A mobile robot's drive wheel hangs on a swing arm. We need the block that carries the arm's pivot on the chassis plate, one for each side of the vehicle, the same piece left and right: 240 a year.

Datum: the plate's top, and the block's face toward the arm.

- Pivot: a 12 mm shoulder screw to ISO 7379, shoulder 40 mm long, thread M10 × 16. Its axis is 12 mm above the plate, square to the face.
- On it run the arm, 20 mm thick, and two bush flanges of 1 mm. They need 0.2 mm of end float in all.
- Plate: M6 threads 14 mm to each side of the pivot's axis, 9 and 41 mm behind the face. Two 6 mm dowels stand 10 mm proud, 14 mm to each side, 25 mm behind it.
- Load: up to 1,450 N upward at the wheel, 45 mm outside the face, and 460 N of drive force along the vehicle.
- Damp floors.

The end float is set by one depth. The screw's 40 mm shoulder less 22 mm of arm and flanges less 0.2 of float leaves 17.8 mm, so the 12 mm bore goes exactly that deep and the shoulder stops on its floor. The M10 thread follows behind it.

The block is S235, 40 × 50 × 25 mm, sawn from bar and milled. Its 50 mm length takes the overhung load: about the rear edge, the two front screws hold 1,450 × 95 / (41 × 2) = 1,700 N each, far below an M6 screw's preload. There are 6 mm of steel under the pivot's bore and 7 above.

The two dowels keep the pivot square. One has a round hole and takes the drive force alone; the other has an 8 × 6.03 mm slot pointing at it, free along the vehicle, so the pair always goes on. The holes are symmetrical enough for the block to be turned round for the other side. Zinc guards against damp, with the fits masked.

The part in CadQuery (millimetres):

```python
"""Pivot block. y = 0 is the face that the swing arm runs on."""

import cadquery as cq

QUADRANTS = [(-1, -1), (-1, 1), (1, -1), (1, 1)]
PITCH = {2.5: 0.45, 3: 0.5, 4: 0.7, 5: 0.8, 6: 1, 8: 1.25, 10: 1.5}
CLEAR = {2.5: 2.9, 3: 3.4, 4: 4.5, 5: 5.5, 6: 6.6, 8: 9, 10: 11}
SLIP = 0.03
DOWEL_SLOT = (8, 6 + SLIP)  # of two dowels one stands in a reamed hole, and the other in a slot that points at it
PLATE_Z = 18
PLATE_T = 10
FLOOR = PLATE_Z + PLATE_T
ARM_T = 20
PIVOT_Z = 40
PIVOT_D = 12
PIVOT_SHOULDER = 40
BUSH_FLANGE = 1
END_FLOAT = 0.2
BLOCK, BLOCK_HOLES, BLOCK_SLOT_DEPTH = (40, 50, 25), (28, 32), 11  # pivot block, and its four screws with two dowels between them


def turned(points):
    """A piece turned about z, from an outline of (diameter, z) corners."""
    outline = [(d / 2, z) for d, z in points]
    return cq.Workplane("XZ").polyline(outline).close().revolve(360, (0, 0), (0, 1))


def tap_depths(size, length):
    """Depth of the thread and of the drilled hole for a screw that goes in by length."""
    return length + 1.5 * PITCH[size], length + 3.5 * PITCH[size]


def blind_thread(size, length):
    """A tapped hole from z = 0 downward, with the drill's run-out."""
    thread, drilled = tap_depths(size, length)
    core = round(size - PITCH[size], 2 if size < 3 else 1)
    return turned([(0, 0), (size, 0), (size, -thread), (core, -thread), (core, -drilled), (0, -drilled - 0.3 * core)])


PIVOT_SEAT = PIVOT_SHOULDER - ARM_T - 2 * BUSH_FLANGE - END_FLOAT
BLOCK_SCREWS = [(x * BLOCK_HOLES[0] / 2, (y * BLOCK_HOLES[1] - BLOCK[1]) / 2) for x, y in QUADRANTS]
BLOCK_DOWELS = [(x * BLOCK_HOLES[0] / 2, -BLOCK[1] / 2) for x in (-1, 1)]

pivot_thread = (
    blind_thread(10, PIVOT_SEAT + 16)
    .rotate((0, 0, 0), (1, 0, 0), -90)
    .translate((0, 0, PIVOT_Z - FLOOR))
)

result = (
    cq.Workplane("XY")
    .box(*BLOCK, centered=(True, False, False))
    .translate((0, -BLOCK[1], 0))
    .faces(">Y")
    .workplane(origin=(0, 0, PIVOT_Z - FLOOR))
    .hole(PIVOT_D, PIVOT_SEAT)
    .cut(pivot_thread)
    .faces(">Z")
    .workplane(origin=(0, 0, 0))
    .pushPoints(BLOCK_SCREWS)
    .hole(CLEAR[6])
    .faces(">Z")
    .workplane(origin=(0, 0, 0))
    .pushPoints(BLOCK_DOWELS[:1])
    .hole(6)
    .faces("<Z")
    .workplane(origin=(*BLOCK_DOWELS[1], 0))
    .slot2D(*DOWEL_SLOT)
    .cutBlind(-BLOCK_SLOT_DEPTH)
)
```
